A payload plugs into a drone from below and is locked by a ring that the user turns a quarter turn, with gloves on. Design that ring.

Heights are from the plane where plug and socket meet.
- Socket, above: a fixed flange, 40 mm across and 2 mm thick, with a 34 mm neck over it. A wave spring and slip washer lie on the flange up to 3.6 mm, and push the ring up with 80 N. A fixed plate begins at 5.5 mm.
- Plug, below: 40 mm across, with two opposite lugs 3 mm high just under the plane. They reach 22.2 mm radius and span 40° each. The payload's lid begins 7 mm down.
- Latch: a sprung tongue, 5 mm wide, comes down to 3.8 mm at 24 mm radius and must hold the ring when shut.

The payload pulls up to 79 N. Rain, grit, -20 to 50 °C. 4,000 a year.

The ring has to hook over the flange above and under the lugs below, so it is a short sleeve, 11.3 mm high and 50 mm across without its grip ribs. That leaves 0.2 mm to the plate and 1 mm to the payload's lid.

At the top a shoulder with a 34.3 mm bore rests on the slip washer. At the bottom two ledges, 3 mm thick at the root, catch the lugs. They start with a 0.6 mm ramp, so turning the ring draws the plug up against the spring. Each carries about 40 N over an arc 15 mm long, 1 MPa in shear. Two blocks inside end the quarter turn.

I mould it in PA6-GF30 along its axis. Windows through the shoulder let the core reach the ledges' upper sides, so no slide is needed.

A 45° mouth gathers the plug. Twenty-four small ribs give a glove its grip. A notch in the top, 5.5 mm wide and 1.8 mm deep, takes the latch's tongue.

The model, in CadQuery:

```python
"""Coupling ring, drawn upside down: its mouth is at z = 0, 6 mm below the plane where plug and socket meet, and -z points up in use."""

import math
import cadquery as cq


def polar(radius, angle):
    return radius * math.cos(math.radians(angle)), radius * math.sin(math.radians(angle))


DRAFT, LEAST_DRAFT = 1.0, 0.6
LEDGE_T, LUG_ANGLE, LEAD_IN = 3, 20, 0.6
SLIP_T, WAVE_FITTED = 0.5, 1.1  # a wave spring draws the plug home with 80 N; the ring turns on a slip washer
SPIGOT, LUG, OUTSIDE, NECK = 20, 22.5, 25, 17  # radii
DEPTH = 8 + SLIP_T + WAVE_FITTED  # depth from mouth to shoulder
LEAD = 10  # degrees of lead-in
LATCH_TONGUE = 5
LATCH_CATCH = 1.5


def slope(length, angle=DRAFT):
    return length * math.tan(math.radians(angle))


def sector(inner, outer, start, end, z=0):
    near, far = ([polar(r, a) for a in (start, (start + end) / 2, end)] for r in (inner, outer))
    return (
        cq.Workplane("XY", origin=(0, 0, z))
        .moveTo(*near[0])
        .lineTo(*far[0])
        .threePointArc(far[1], far[2])
        .lineTo(*near[2])
        .threePointArc(near[1], near[0])
        .close()
    )


def blend(*sketches):
    return cq.Workplane(obj=cq.Solid.makeLoft([s.val() for s in sketches], True))


def post(d, depth, draft, z=0):
    """A round post that has the diameter d at z and runs down from there; draft widens it on the way."""
    return cq.Solid.makeCone(d / 2, d / 2 + slope(depth, draft), depth, cq.Vector(0, 0, z), cq.Vector(0, 0, -1))


def bayonet_windows(length):
    """The openings behind a bayonet ring's ledges, through which the mould forms them and their lead-in ramps."""
    grown, run = slope(length), slope(LUG, 6)
    window = blend(*(
        sector(SPIGOT + 0.15 - g, LUG + 0.25 + g, -LUG_ANGLE - LEAD - 1 - 4 * g, LUG_ANGLE + 4 * g, z)
        for z, g in ((1 - LEDGE_T, 0), (-LEDGE_T - length, grown))
    ))
    ramp = [(-run, LEAD_IN), (run, 0)]
    ledge = [(u, z - LEDGE_T) for u, z in ((-9, LEAD_IN), *ramp, (30, 0), (30, LEDGE_T), (-9, LEDGE_T))]
    window = window.cut(
        cq.Workplane("YZ").polyline(ledge).close().extrude(30).rotate((0, 0, 0), (0, 0, 1), -LUG_ANGLE - 3)
    )
    return [window.rotate((0, 0, 0), (0, 0, 1), turn) for turn in (0, 180)]


def bayonet_room(length):
    """Hollows a ring from its mouth at z = 0: two ledges catch the lugs, and two blocks end the quarter turn."""
    room = cq.Workplane(obj=post(2 * LUG + 0.4, DEPTH, -LEAST_DRAFT))
    grown = slope(DEPTH)
    for turn in (0, 180):
        room = room.cut(
            sector(SPIGOT + 0.35, OUTSIDE, turn - LUG_ANGLE - LEAD, turn + LUG_ANGLE + 5).extrude(-LEDGE_T)
        )
        room = room.cut(blend(*(
            sector(SPIGOT + 0.45 - g, OUTSIDE, turn + LUG_ANGLE - 2, turn + 90 - LUG_ANGLE - 0.3 + 4 * g, z)
            for z, g in ((0, 0), (-DEPTH, grown))
        )))
    room = room.union(cq.Workplane(obj=post(2 * NECK + 0.3, length, DRAFT, -DEPTH)))
    for window in bayonet_windows(length):
        room = room.union(window)
    return room


RING_H = 11.3

lock = cq.Workplane(obj=post(2 * OUTSIDE, RING_H, -DRAFT))

# grip ribs
rib = post(2.2, RING_H - 1, -DRAFT)
lock = lock.union(
    cq.Workplane("XY").polarArray(OUTSIDE - 0.4, 7.5, 360, 24).eachpoint(lambda loc: rib.moved(loc))
)

lock = lock.cut(bayonet_room(RING_H))

# the mouth gathers the plug and its lugs
lock = lock.cut(cq.Workplane(obj=post(2 * SPIGOT + 3.4, 2, -45)))
for turn in (90, 270):
    lock = lock.cut(blend(*(
        sector(SPIGOT - 1, LUG + wide, turn - LUG_ANGLE - 4 * wide, turn + LUG_ANGLE + 20, z)
        for z, wide in ((0, 1.3), (-1.5, 0))
    )))

lock = lock.cut(
    cq.Workplane("XY", origin=(-OUTSIDE, 0, -RING_H)).rect(6, LATCH_TONGUE + 0.5).extrude(LATCH_CATCH + 0.3)
)

result = lock
```
